Under the base plate of a 100 kg robot, a coil spring presses the drive wheels' carrier down. This piece holds the spring's upper end in place round a central post.

Datum is the plate's underside. The plate is 12 thick with an M8 thread through it. The post is a shoulder screw: shoulder 10 diameter, thread M8 x 13, screwed up from below, and it must clamp this piece. The spring is 34 outside, of 4 mm wire, with closed ends. Its lower end stands 59 below the plate and its fitted length is 56. It pushes with 304 N at rest and up to 500 N at full bump, while its foot tilts by up to 6°.

The place is dusty and sometimes damp. One per robot, 120 a year.

The spring's fitted length settles the thickness: 59 less 56 leaves a disc of 3 mm. It is 34 across, like the spring, so the whole end coil bears on it. At 500 N that is about 1.3 MPa, which aluminium carries easily.

A spigot of 24 enters the spring's 26 bore with 1 mm of play all round. It is 5 long, a little more than one coil of 4 mm wire, so it centres the closed end and leaves the working coils free.

The bore is 8.5 for the thread, opened from below to 11 for the shoulder. The shoulder then stops on the disc and clamps it, and 10 of the 13 mm of thread hold in the plate without coming through. Everything is round, so I turn it from 6061-T6 bar, complete but for facing after parting.

The model, in OpenSCAD:

```openscad
// Spring guide.

$fn = 96;

SEAT_T = 3;
CHAMFER = 0.8;
SPRING_GUIDE = [
    [5.5, -8],
    [12 - CHAMFER, -8],
    [12, -8 + CHAMFER],
    [12, -SEAT_T],
    [17, -SEAT_T],
    [17, 0],
    [4.25, 0],
    [4.25, -SEAT_T],
    [5.5, -SEAT_T]
];

rotate_extrude()
    polygon(SPRING_GUIDE);
```
